To let a sensor chip read a servo's angle, a disc magnet 3 mm across and 1.5 mm thick, magnetised across its diameter, must turn with the steel output shaft, centred on its axis. The shaft's end has a 1.5 mm hole, reamed to between 1.496 and 1.512 mm and 2.6 mm deep; the chip's face is 4.7 mm beyond that end and wants the magnet about 1 mm away; and for service the shaft is drawn out with the magnet still on it, through a ball bearing of 4 mm bore. There is no load but the magnet's own weight, the fit must never slip because the zero is calibrated once, and 10,000 a year are required.

The shaft is steel and would draw off part of the magnet's field, so the carrier is brass, with 2.2 mm of it solid between magnet and shaft. C360 turns quickly from bar, stem and outside in one hold; the piece is then parted off, faced and pocketed.

The body is 3.9 mm across, which passes the 4 mm bearing with 0.05 mm all round, and 3.7 mm long, which puts the magnet 1 mm from the chip. A pocket of 3.05 mm leaves room for glue and a wall of 0.425 mm. The stem is 1.525 mm in a 1.5 mm hole: a press fit holds the calibrated angle without a key. The stem is turned to h7, 1.515 to 1.525 mm, so it is always larger than its hole, by 0.003 to 0.029 mm. It is 2 mm long, so it never reaches the hole's bottom, and its end is chamfered 0.2 mm to start straight.

CAD program (FreeCAD, mm):

```python
"""Magnet carrier; the origin is on the end that holds the magnet, the stem points up, and the shaft's end is at z = 3.7."""

import FreeCAD as App
import Part
from FreeCAD import Vector

SHAFT_CHAMFER = 0.2
STEM_D = 1.5
STEM_L = 2
STEM_PRESS = 0.025
CARRIER_D, CARRIER_H, CARRIER_EDGE, GLUE_PLAY = 3.9, 3.7, 0.1, 0.05  # the carrier passes through the lower bearing
MAGNET_D, MAGNET_H = 3, 1.5  # magnetised across its diameter, 1 mm from the sensor chip


def circles(part, z, diameter):
    """The round edges of that diameter at height z."""
    return [
        e for e in part.Edges
        if isinstance(e.Curve, Part.Circle)
        and abs(e.Curve.Radius - diameter / 2) < 1e-3
        and abs(e.Curve.Center.z - z) < 1e-3
    ]


carrier = Part.makeCylinder(CARRIER_D / 2, CARRIER_H)
stem = Part.makeCylinder((STEM_D + STEM_PRESS) / 2, CARRIER_H + STEM_L)
carrier = carrier.fuse(stem).removeSplitter()
carrier = carrier.makeChamfer(
    SHAFT_CHAMFER,
    circles(carrier, CARRIER_H + STEM_L, STEM_D + STEM_PRESS) + circles(carrier, CARRIER_H, CARRIER_D),
)
carrier = carrier.cut(Part.makeCylinder((MAGNET_D + GLUE_PLAY) / 2, MAGNET_H))
carrier = carrier.makeChamfer(
    CARRIER_EDGE,
    circles(carrier, 0, MAGNET_D + GLUE_PLAY) + circles(carrier, 0, CARRIER_D),
)

result = carrier
Part.show(result)
```
